In a hybrid stepper this part carries a magnetised rotor, and it must not lead flux from one end of the magnets to the other. Measured from the motor's mounting face, a 14 mm output end reaches 40 mm forward with a 5 × 25 mm key and an M5 end thread, 15 mm bore bearings sit at 2 to 13 mm and 82 to 93 mm behind the face, the rotor's pressed-on rings fill 19.5 to 78.5 mm with 17 mm bores that have a flat 7.7 mm from the axis, and an encoder hub of 8 mm bore must stop at 106.3 mm. It turns at up to 1,000 rpm and passes 8 Nm, with 0.08 mm of air around the rotor; 3,000 a year.

Ordinary steel would short the magnets, so the shaft is austenitic 303 stainless, which is non-magnetic and turns well. Strength is no issue: 8 Nm in a 14 mm shaft is about 15 MPa before the key seat.

All diameters step down from one 20 mm collar, between 13 and 19.5 mm. The front bearing stops against one side, the rotor rings against the other, and everything behind goes on from the rear.

The rotor seat is 17.03 mm, a press fit, with a flat milled along it that sets each ring's angle. The bearing journals are 15.01 mm. Behind them the shaft drops to 10 mm and then to 7.97 mm, and that last shoulder places the encoder hub without a gauge.

With such a small air gap the seats must share one axis, so they are ground after turning. The rear end has a centre hole. At the front, the square mouth of the M5 hole would give a centre only the thread's edge to run on, and the shaft would not run true, so that mouth has a 60° countersink 7 mm across. It reaches 2.4 mm down the 4.2 mm core, but past 1.7 mm it only trims the thread's crests, so the 1.5 mm of wall under the key seat stays whole. The key seat is 3 mm deep and starts 2 mm from the front end.

The model, in CadQuery:

```python
"""Motor shaft."""

import math
import cadquery as cq

SLIP = 0.03  # added to the rotor seat for its press, taken off the tail so that the encoder hub slides on
TIGHT = 0.01  # added to the bearing journals, about the top of k5; taken off the output end and the flat
SEAM = 0.3  # broken edge at the rear of the rotor seat
LEAD_IN = 0.5
TAP_DRILL = {2.5: 2.05, 3: 2.5, 4: 3.3, 5: 4.2, 6: 5, 12: 10.5, 25: 24}
DRILL_POINT = 140
MOTOR_SHAFT_D, MOTOR_SHAFT_OUT, MOTOR_SHAFT_TAP, MOTOR_SHAFT_DRILL = 14, 40, 10, 13
MOTOR_KEY_W, MOTOR_KEY_L, MOTOR_KEY_FROM_END, MOTOR_KEY_SEAT = 5, 25, 2, 3
CAP_L = 17
STACK_L = 64
REAR_CAP_FROM = CAP_L + STACK_L
COVER_FROM = REAR_CAP_FROM + CAP_L
CAP_FLOOR = 3.5
MOTOR_BEARING = (15, 35, 11)
MOTOR_BEARING_FROM = 2
WAVE_GAP = 1.5
REAR_BEARING_FROM = COVER_FROM - CAP_FLOOR - WAVE_GAP - MOTOR_BEARING[2]
CUP_L = 13.5
MAGNET_L = 2.5
ROTOR_SEAT_D = 17
ROTOR_COLLAR_D = 20
ROTOR_FLAT = 7.7
STACK_PITCH = 2 * CUP_L + MAGNET_L
ROTOR_FROM = CAP_L + STACK_L / 2 - STACK_PITCH
DISC_T = 0.5
DISC_FROM = 107.1
DISC_NOSE_L = 1.3
TAIL_D = 8
TAIL_SEAT_D = 10
DISC_HUB_FROM = DISC_FROM + DISC_T - DISC_NOSE_L  # against a shoulder of the shaft
MOTOR_SHAFT_END, CENTRE_HOLE_D = 115, 3
FRONT_CENTRE_D = 7  # 60 degree countersink in the mouth of the M5 hole, for grinding between centres


def lean(height, angle):
    return height * math.tan(math.radians(angle))


def tapped(size, thread, drilled):
    """(diameter, z) corners of the blind tapped hole in the front end, from its tip to its countersunk mouth."""
    core = TAP_DRILL[size]
    point = lean(core / 2, 90 - DRILL_POINT / 2)
    front = -MOTOR_SHAFT_OUT
    return [(0, front + drilled + point), (core, front + drilled), (core, front + thread), (size, front + thread),
            (size, front + lean((FRONT_CENTRE_D - size) / 2, 60)), (FRONT_CENTRE_D, front)]


MOTOR_JOURNAL_D = MOTOR_BEARING[0] + TIGHT
ROTOR_COLLAR_FROM = MOTOR_BEARING_FROM + MOTOR_BEARING[2]
REAR_JOURNAL_TO = REAR_BEARING_FROM + MOTOR_BEARING[2] + 0.5
# (diameter, z) corners of the turned contour
MOTOR_SHAFT_FRONT = [(MOTOR_SHAFT_D - TIGHT - 2 * LEAD_IN, -MOTOR_SHAFT_OUT), (MOTOR_SHAFT_D - TIGHT, -MOTOR_SHAFT_OUT + LEAD_IN),
                     (MOTOR_SHAFT_D - TIGHT, 0), (MOTOR_JOURNAL_D, 0),
                     (MOTOR_JOURNAL_D, ROTOR_COLLAR_FROM), (ROTOR_COLLAR_D, ROTOR_COLLAR_FROM)]
MOTOR_SHAFT_REAR = [(ROTOR_COLLAR_D, ROTOR_FROM), (ROTOR_SEAT_D + SLIP, ROTOR_FROM),
                    (ROTOR_SEAT_D + SLIP, REAR_BEARING_FROM - SEAM), (ROTOR_SEAT_D + SLIP - 2 * SEAM, REAR_BEARING_FROM),
                    (MOTOR_JOURNAL_D, REAR_BEARING_FROM),
                    (MOTOR_JOURNAL_D, REAR_JOURNAL_TO - LEAD_IN), (MOTOR_JOURNAL_D - 2 * LEAD_IN, REAR_JOURNAL_TO),
                    (TAIL_SEAT_D, REAR_JOURNAL_TO), (TAIL_SEAT_D, DISC_HUB_FROM), (TAIL_D - SLIP, DISC_HUB_FROM),
                    (TAIL_D - SLIP, MOTOR_SHAFT_END - LEAD_IN), (TAIL_D - SLIP - 2 * LEAD_IN, MOTOR_SHAFT_END)]
MOTOR_KEY_FROM = -MOTOR_SHAFT_OUT + MOTOR_KEY_FROM_END + MOTOR_KEY_L / 2

contour = [*tapped(5, MOTOR_SHAFT_TAP, MOTOR_SHAFT_DRILL), *MOTOR_SHAFT_FRONT, *MOTOR_SHAFT_REAR,
           (CENTRE_HOLE_D, MOTOR_SHAFT_END), (0, MOTOR_SHAFT_END - lean(CENTRE_HOLE_D / 2, 60))]
shaft = cq.Workplane("XZ").polyline([(d / 2, z) for d, z in contour]).close().revolve(360, (0, 0), (0, 1))

keyway = (
    cq.Workplane(cq.Plane(origin=(0, MOTOR_SHAFT_D / 2 - MOTOR_KEY_SEAT, MOTOR_KEY_FROM), xDir=(0, 0, 1), normal=(0, 1, 0)))
    .slot2D(MOTOR_KEY_L, MOTOR_KEY_W)
    .extrude(MOTOR_KEY_W)
)
flat = cq.Workplane("XY", origin=(0, ROTOR_FLAT - TIGHT, ROTOR_FROM)).box(
    ROTOR_SEAT_D, ROTOR_SEAT_D, REAR_BEARING_FROM - ROTOR_FROM, centered=(True, False, False)
)

result = shaft.cut(keyway).cut(flat)
```
